Twenty of these a year end the fingers of a robot hand: the hard core inside a soft fingertip, where the closing tendon and the opening thread are both tied off. The finished tip is 26 mm from the last joint and wants about 3 mm of rubber over its end. That joint is a rubber strip, 12 mm wide and 2 mm thick, sloping 3 degrees forward toward the joint and pressed on from the front by a clamp with two M2 screw holes at ±3.5 mm across, 5.9 mm from the joint; the 0.7 mm tendon arrives parallel to the straight finger, 5 mm in front of the strip's middle at the joint, and up to 40 degrees aslant when the joint is bent by its full 80, with up to 50 N, or 75 N for a second, and a 0.8 mm elastic thread comes up the back. The fingertip carries about 1 N, and its rubber cap must come off for repair.

Both lines end here, so I give them one place to be tied. A slot 4 mm wide and 2 mm high, open at the back, crosses the core 14 mm from the joint. The tendon comes up a 1.4 mm bore with a trumpet at its mouth, and its knot bears on the slot's lower face. The thread arrives in a groove in the back and ends in the same slot. With the cap pulled off, both knots can be reached.

The core is 12 mm wide and 11.2 mm thick, round in front and nearly flat behind, and closes in a blunt dome 23 mm from the joint, which leaves the 3 mm for rubber. Notches in its sides, 0.6 mm deep, take ribs inside the cap, so it holds without glue. The strip lies on a sloping shelf 7.8 mm long, which ends 8.1 mm from the joint, screwed from behind. It is printed in PLA on its back, with the layers along the finger, so the tendon's pull doesn't part them.

CAD program (build123d, mm):

```python
"""Tip link."""

import functools
import math
from build123d import *

CLEAR_2 = 2.2
SINK_2 = 3.8
TENDON_WAY = 1.4
FLARE_R = 2
BONE_W, BONE_FRONT, BONE_BACK, BONE_ROUND = 12, 7, 4.2, (4.5, 0.6)
SKIN_FRONT = 10
GRIP_DEPTH = 0.6
GRIP_TIP = 11.5
FLEX_T = 2
REST_BEND = 6  # of each joint: the flexure is flat, and each of its seats slopes by half of this
SEAT, MOUTH, BACK_GAP = 8.1, 8.4, 0.25  # from a joint to its seat's end, and to the mouth of the flexor's hole
CLAMP_AT = 5.9
CLAMP_X = 3.5
CLAMP_T = 4
CLAMP_SCREW = 8
FLEXOR_Y = -5
DOME, TIP_SKIN = 10, 3
TIP = 26
Y = Vector(0, 1, 0)
Z = Vector(0, 0, 1)
WORLD = Location()
CUT = Mode.SUBTRACT
UP_FROM_BASE = (Align.CENTER, Align.CENTER, Align.MIN)


def point(frame, *xyz):
    return (frame * Pos(*xyz)).position


def heading(frame, way):
    return point(frame, *way) - frame.position


def facing(at, way):
    """A place whose z points along way."""
    return Plane(origin=at, z_dir=way).location


def block(x, y, z, mode=Mode.ADD, at=WORLD):
    """A box between two values on each axis."""
    with Locations(at * Pos(sum(x) / 2, sum(y) / 2, sum(z) / 2)):
        Box(abs(x[1] - x[0]), abs(y[1] - y[0]), abs(z[1] - z[0]), mode=mode)


def boss(at, way, d, length, mode=Mode.ADD):
    with Locations(facing(at, way)):
        Cylinder(d / 2, length, align=UP_FROM_BASE, mode=mode)


def bore(at, way, d, depth, mouth=0):
    """A hole from a face inward; mouth is the diameter of its 90 degree countersink or lead-in."""
    boss(at, way, d, depth, CUT)
    if mouth:
        with Locations(facing(at, way)):
            Cone(mouth / 2, d / 2, (mouth - d) / 2, align=UP_FROM_BASE, mode=CUT)


def outline(corners, radius=0):
    """A polygon; a corner is (u, v) or (u, v, its own radius)."""
    with BuildSketch(mode=Mode.PRIVATE) as shape:
        with BuildLine():
            Polyline(*[c[:2] for c in corners], close=True)
        make_face()
        for c in corners:
            if r := (c[2] if len(c) > 2 else radius):
                fillet(shape.vertices().sort_by_distance((c[0], c[1], 0))[0], r)
    return shape.sketch


def along_y(sketch, span, mode=Mode.ADD, at=WORLD):
    """Extrudes a sketch in (x, z) between two values of y."""
    extrude(at * (Plane.XZ.offset(-span[0]) * sketch), span[1] - span[0], dir=heading(at, Y), mode=mode)


def along_z(sketch, span, mode=Mode.ADD, at=WORLD):
    extrude(at * Pos(0, 0, span[0]) * sketch, span[1] - span[0], dir=heading(at, Z), mode=mode)


def flare(at, way, d=TENDON_WAY, radius=FLARE_R, turn=50):
    """The trumpet at the mouth of a tendon's hole, in which it may bend by turn; way leads into the hole."""
    wall = [(d / 2 + radius * (1 - math.cos(a)), radius * (math.sin(math.radians(turn)) - math.sin(a))) for a in (math.radians(turn * k / 2) for k in range(3))]
    with BuildSketch(mode=Mode.PRIVATE) as shape:
        with BuildLine():
            ThreePointArc(*wall)
            Polyline(wall[2], (wall[2][0], -radius / 2), (0, -radius / 2), (0, wall[0][1]), wall[0])
        make_face()
    revolve(facing(at, way) * (Plane.XZ * shape.sketch), Axis(at, way), mode=CUT)


def section(width, front, back, radii):
    """A digit's section: round in front, nearly square behind."""
    return outline([(-width / 2, -front, radii[0]), (width / 2, -front, radii[0]), (width / 2, back, radii[1]), (-width / 2, back, radii[1])])


def fingertip(width, front, back, radii, start, top, dome, mode=Mode.ADD):
    """A digit's section from start upward, closed by a blunt dome."""
    along_z(section(width, front, back, radii), (start, top - dome), mode)
    rows = [(0, 1), (0.25, 0.985), (0.5, 0.92), (0.72, 0.79), (0.88, 0.61), (0.965, 0.42), (1, 0.22)]  # height, size
    loft([Pos(0, 0, top - dome + dome * h) * section(width * f, front * f, back * f, [r * f for r in radii]) for h, f in rows], mode=mode)


def flexure_seat(joint_z, way):
    """The sloping shelf that carries a flexure's end; way is +1 where the link lies above the joint."""
    seat = Pos(0, 0, joint_z) * Rot(-way * REST_BEND / 2, 0, 0)
    block((-BONE_W, BONE_W), (-SKIN_FRONT, FLEX_T / 2), (-way, way * SEAT), CUT, seat)
    for x in (-CLAMP_X, CLAMP_X):
        head = point(seat, x, CLAMP_SCREW - CLAMP_T - FLEX_T / 2, way * CLAMP_AT)
        bore(head, heading(seat, Y), SINK_2, BONE_BACK)
        bore(head, heading(seat, -Y), CLEAR_2, BONE_BACK, SINK_2)


def grip(z, mode=CUT):
    """A notch in each side of a bone, or the rib of a skin that sits in it."""
    play = 0 if mode == CUT else 0.1
    inner, outer = BONE_W / 2 - GRIP_DEPTH + play, BONE_W / 2 + 0.4
    for side in (-1, 1):
        along_y(outline([(side * outer, z - 2 + play), (side * inner, z - 1 + play), (side * inner, z + 1 - play), (side * outer, z + 2 - play)]), (-2.4 + 2 * play, 3 - 2 * play), mode)


def thread_groove(z0, z1):
    block((-0.6, 0.6), (BONE_BACK - 1, BONE_BACK + 1), (z0, z1), CUT)


def tip_bone(length, start, less=0, mode=Mode.ADD):
    fingertip(BONE_W - 2 * less, BONE_FRONT - less, BONE_BACK - less, [r - less for r in BONE_ROUND], start, length - TIP_SKIN, DOME - TIP_SKIN, mode)


@functools.cache
def tip_link(length):
    knot = length - DOME - 2
    with BuildPart() as link:
        tip_bone(length, BACK_GAP)
        flexure_seat(0, 1)
        bore((0, FLEXOR_Y, 0), Z, TENDON_WAY, knot)
        flare((0, FLEXOR_Y, MOUTH), Z)
        grip(GRIP_TIP)
        thread_groove(0, knot)
        block((-2, 2), (FLEXOR_Y - 0.8, BONE_BACK + 1), (knot - 1, knot + 1), CUT)  # slot for the knots of flexor and thread
    return link.part


result = tip_link(TIP)
```
